This is the backbone of a delivery robot's charging dock, behind a plastic housing. Datum: its front face y = 0, robot toward −y; x right from the middle, z from the floor.

- Housing: four M4 pillars at x = ±145, z = 76.5 and 326.5. Inside it is about 330 wide and spans z = 17 to 342. It has a slot underneath for a foot up to 272 wide.
- Charger: 1.1 kg, gives off heat, M4 at x = ±75, z = 243 and 293.
- Mains inlet: faces right at x = 164, centred at y = −38, z = 48. Cut-out 27.5 deep × 32 high, M3 screws 40 apart, level.
- Floor: rubber feet 11 mm high, four on a 240 × 66 mm pattern.
- Wall: hooks on two 4 mm screws, 230 apart, near the top. Four more of the 11 mm rubber feet, stuck to the back at x = ±125, z = 49.5 and 269.5, rest against the wall.
- Wiring: an M4 earth stud at (45, 122); mains wires held at (100, 95) and (100, 150).

Docking pushes it back with about 20 N. 2,000 a year.

The mains inlet needs an earthed, stiff seat, and the charger needs a wall that carries its weight. One piece of 2 mm DC01 does both, laser cut, folded and zinc plated.

The plate is 318 × 321 mm, which fits inside the housing. At the bottom a sole 270 mm wide folds forward by 98 mm and stands on the four feet, so the dock stays upright before it is hooked to the wall. At the right a tab folds forward to x = 164 and holds the inlet. Its screws go into pressed-in M3 nuts, since 2 mm is too thin to tap well.

Two keyholes, 9 mm round with 4.5 mm slots, drop over the wall screws. The docking push goes straight back through the four rear feet into the wall.

Two rows of ten slots, each 40 × 4 mm, open the plate to the air below the charger; the rear feet keep them 11 mm off the wall. Pairs of holes hold ties for the mains wires, so that a loose end cannot wander.

The part in CadQuery (millimetres):

```python
"""Dock back plate."""

import cadquery as cq

SIDES = (1, -1)
CLEAR = {3: 3.4, 4: 4.5, 5: 5.5, 6: 6.6}  # ISO 273 clearance holes
WALL = 3
SHEET = 2
CLINCH = {3: 4.2, 4: 5.4, 5: 6.4}  # holes for self-clinching nuts, wherever a sheet is thinner than its screw
TIE_HOLE, TIE_PITCH = 6.6, 14  # a pair of holes leaves a bridge for a cable tie
MAINS_TIES = [(100, 95), (100, 150)]
DOCK_Z = 14
DOCK_H = 331
DOCK_FOOT = (20, 11)
DOCK_SOLE = (270, 98)
INLET_Y, INLET_Z, INLET_FLANGE, INLET_CUT, INLET_HOLES = 336, 48, (50, 36), (27.5, 32), 40  # IEC 60320 C14
DOCK_PLATE_Y, DOCK_PILLARS, INLET_X = 374, (290, 250), 164
KEYHOLES = (115, 312)
KEYHOLE = (9, 4.5, 10)
CHARGER_HOLES = (150, 50)
CHARGER_AT = (0, DOCK_PLATE_Y, 268)
EARTH_STUD = (45, 122)  # x, z; a nut for each ring terminal


def grid(size, centre):
    """The four corners of a hole pattern about its centre."""
    x, y = centre
    return [(x + s * size[0] / 2, y + t * size[1] / 2) for t in SIDES for s in SIDES]


def nearest(*place):
    return cq.selectors.NearestToPointSelector(place)


DOCK_MID = DOCK_Z + DOCK_H / 2
DOCK_PILLAR_PLACES = grid(DOCK_PILLARS, (0, DOCK_MID + 22))

half, tab = INLET_X - 2 * SHEET - 1, INLET_FLANGE[1] / 2 + 5

plate = (
    cq.Workplane("XZ", origin=(0, 0, DOCK_MID))
    .rect(2 * half, DOCK_H - 2 * WALL - 4)
    .extrude(-SHEET)
    .edges("|Y")
    .fillet(6)
)

for x, z in ((-40, 60), (0, 185)):  # vents
    plate = plate.cut(
        cq.Workplane("XZ", origin=(x, 0, z)).rarray(14, 1, 10, 1).slot2D(40, 4, 90).extrude(-SHEET)
    )

# for two screws in the wall
keyholes = [(s * KEYHOLES[0], KEYHOLES[1]) for s in SIDES]
plate = plate.cut(cq.Workplane("XZ").pushPoints(keyholes).circle(KEYHOLE[0] / 2).extrude(-SHEET))
plate = plate.cut(
    cq.Workplane("XZ")
    .pushPoints([(x, z + KEYHOLE[2] / 2) for x, z in keyholes])
    .slot2D(KEYHOLE[2] + KEYHOLE[1], KEYHOLE[1], 90)
    .extrude(-SHEET)
)

for d, places in (
    (CLEAR[4], DOCK_PILLAR_PLACES + grid(CHARGER_HOLES, (0, CHARGER_AT[2]))),
    (4, [EARTH_STUD]),
    (TIE_HOLE, [(x + s * TIE_PITCH / 2, z) for x, z in MAINS_TIES for s in SIDES]),
):
    plate = plate.cut(cq.Workplane("XZ").pushPoints(places).circle(d / 2).extrude(-SHEET))

# sole under the housing
foot = DOCK_FOOT[1]
sole = (
    cq.Workplane("YZ", origin=(-DOCK_SOLE[0] / 2, 0, 0))
    .polyline([
        (0, DOCK_Z + 10),
        (0, foot + SHEET),
        (-DOCK_SOLE[1], foot + SHEET),
        (-DOCK_SOLE[1], foot),
        (SHEET, foot),
        (SHEET, DOCK_Z + 10),
    ])
    .close()
    .extrude(DOCK_SOLE[0])
    .edges(nearest(0, 0, foot + SHEET))
    .fillet(SHEET)
    .edges(nearest(0, SHEET, foot))
    .fillet(2 * SHEET)
)

# tab for the mains inlet
tab_end = INLET_Y - DOCK_PLATE_Y - INLET_FLANGE[0] / 2 - 4
inlet_tab = (
    cq.Workplane("XY", origin=(0, 0, INLET_Z - tab))
    .polyline([
        (half - 10, 0),
        (INLET_X - SHEET, 0),
        (INLET_X - SHEET, tab_end),
        (INLET_X, tab_end),
        (INLET_X, SHEET),
        (half - 10, SHEET),
    ])
    .close()
    .extrude(2 * tab)
    .edges(nearest(INLET_X - SHEET, 0, INLET_Z))
    .fillet(SHEET)
    .edges(nearest(INLET_X, SHEET, INLET_Z))
    .fillet(2 * SHEET)
)

inlet = cq.Workplane("YZ", origin=(INLET_X, INLET_Y - DOCK_PLATE_Y, INLET_Z))
inlet_cut = inlet.rect(*INLET_CUT).extrude(-SHEET).edges("|X").fillet(2)
inlet_holes = inlet.pushPoints([(s * INLET_HOLES / 2, 0) for s in SIDES]).circle(CLINCH[3] / 2).extrude(-SHEET)

result = plate.union(sole).union(inlet_tab).cut(inlet_cut).cut(inlet_holes)
```
